A small brushed motor drives each wheel of a domestic robot through three gear stages. Needed: the first pinion, which sits on the motor's shaft.

- Shaft: 2 mm diameter with a flat 0.65 mm from its centre; the flat is 4.8 mm long.
- Mating gear: acetal, 48 teeth, module 0.5, pressure angle 20 degrees, profile shift -0.3, teeth 4 mm wide.
- Centre distance 15 mm.
- Stage ratio 4:1.
- Speed 5,100 rpm; 14 mN m at a stall.
- Greased, inside a closed case; it should run quietly in a living room.
- 200,000 a year, pushed on by hand press with no further fixing to the shaft.

A 4:1 ratio against 48 teeth means 12 teeth. At 20 degrees, so few teeth are undercut unless the profile is shifted by about (17 - 12) / 17 = 0.29. A shift of +0.3 avoids that, and it cancels the mating gear's -0.3, so the 15 mm centre distance stays standard.

The stall torque puts 14 / 3 = 4.7 N on a tooth, about 8 MPa over 4 mm. Plastic is strong enough, and moulding gives the teeth without cutting. Nylon runs against the acetal gear as an unlike pair, which wears less and squeaks less than acetal on acetal.

The pinion is 4.5 mm wide, so it covers the mating teeth with a little to spare and stays on the shaft's flat. Its D-shaped bore measures 1.94 mm: it grips by interference, and the flat carries the torque. About 1.5 mm of nylon remains between bore and tooth roots.

Quiet running decides the form of the flanks, since 1,020 teeth mesh every second at 5,100 rpm. A single arc for each flank would be up to 0.02 mm hollow below the pitch circle and 0.008 mm proud near the tip. The flanks are therefore involutes of a 5.64 mm base circle, each drawn as three arcs that stay within 0.001 mm of the true curve, with the tooth 0.83 mm thick at the 6 mm pitch circle. The mating gear has to match: its designer is asked for involutes of a 22.55 mm base circle, as a single arc there strays by about 0.005 mm.

The part in build123d (millimetres):

```python
"""Wheel pinion."""

import math
from build123d import *

DRAFT = 0.6
WHEEL_STAGES = ((0.5, 12, 48), (0.6, 13, 52), (0.8, 12, 45))  # module, pinion, wheel: 60 to 1
SHIFT, BACKLASH = 0.3, 0.06
PINION_WIDTH = 4.5


def polar(r, angle, centre=(0, 0)):
    return centre[0] + r * math.cos(math.radians(angle)), centre[1] + r * math.sin(math.radians(angle))


def disc(r, *spots):
    with BuildSketch() as s:
        with Locations(*(spots or [(0, 0)])):
            Circle(r)
    return s.sketch


def rect(x0, x1, y0, y1, r=0):
    with BuildSketch() as s:
        with Locations(((x0 + x1) / 2, (y0 + y1) / 2)):
            RectangleRounded(abs(x1 - x0), abs(y1 - y0), r) if r else Rectangle(abs(x1 - x0), abs(y1 - y0))
    return s.sketch


def outline(*points):
    """A closed outline. A point (x, y, "arc") lies on the arc from the point before it to the one after."""
    runs = zip(points, points[1:] + points[:1], points[2:] + points[:2])
    edges = [Edge.make_three_point_arc(a, b[:2], c) if len(b) == 3 else Edge.make_line(a, b) for a, b, c in runs if len(a) == 2]
    with BuildSketch() as s:
        make_face(edges)
    return s.sketch


def teeth(module, count, shift, pinion):
    """Involute teeth of 20 degrees, each flank three arcs within 0.001 of the true curve. A pinion has a tooth toward +x, a wheel a gap toward -x."""
    pressure, pitch = math.radians(20), module * count / 2
    base, tip, root = pitch * math.cos(pressure), pitch + module * (1 + shift), pitch - module * (1.25 - shift)

    def half(r):
        roll = math.acos(min(1, base / r))
        return math.degrees((math.pi / 2 + 2 * shift * math.tan(pressure) - BACKLASH / module) / count + math.tan(pressure) - pressure - math.tan(roll) + roll)

    # radii on the involute, at even steps of its roll off the base circle
    start, end = [math.sqrt(r**2 - base**2) for r in (max(base, root), tip)]
    flank = [(math.hypot(base, start + (end - start) * k / 6), *["arc"] * (k % 2)) for k in range(7)]
    if root < base:
        flank = [(root,), *flank]  # a radial foot below the base circle

    points = []
    for k in range(count):
        a = (0 if pinion else 180 + 180 / count) + 360 * k / count
        points += [(*polar(r, a - half(r)), *arc) for r, *arc in flank]
        points += [(*polar(r, a + half(r)), *arc) for r, *arc in flank[::-1]]
    return outline(*points)


PLANES = {"X": Plane.YZ, "Y": Plane.XZ, "Z": Plane.XY}
WAYS = {"X": Vector(1, 0, 0), "Y": Vector(0, 1, 0), "Z": Vector(0, 0, 1)}
CORED = []  # each pocket with the side that it opens to: the way its steel leaves the mould


def prism(sketch, start, end, draft=DRAFT, along="Z"):
    """The sketch extruded from start to end along an axis, narrowing toward the end."""
    way, origin = WAYS[along] * math.copysign(1, end - start), WAYS[along] * start
    solids = extrude(Pos(origin) * (PLANES[along] * sketch), abs(end - start), dir=way, mode=Mode.PRIVATE).solids()
    if draft:
        solids = [s.draft([f for f in s.faces() if abs(f.normal_at().dot(way)) < 0.5], Plane(origin, z_dir=way), draft) for s in solids]
    return Part(solids)


def core_out(room, opens):
    add(room, mode=Mode.SUBTRACT)
    CORED.append((opens, room))


def pad(sketch, start, end, draft=DRAFT, along="Z"):
    add(prism(sketch, start, end, draft, along))


def pocket(sketch, start, end, draft=DRAFT, along="Z", opens=None):
    core_out(prism(sketch, start, end, draft, along), opens or ("+" if start > end else "-") + along)


def flatted(r):
    """A motor's shaft, or the bore on it, with the flat."""
    return disc(r) - rect(-2, 2, r - 0.35, 2)


stage = WHEEL_STAGES[0]
shaft_r = 1

with BuildPart() as p:
    pad(teeth(stage[0], stage[1], SHIFT, True), 0, PINION_WIDTH, 0)
    pocket(flatted(shaft_r - 0.03), 0, PINION_WIDTH, 0)

result = p.part
```
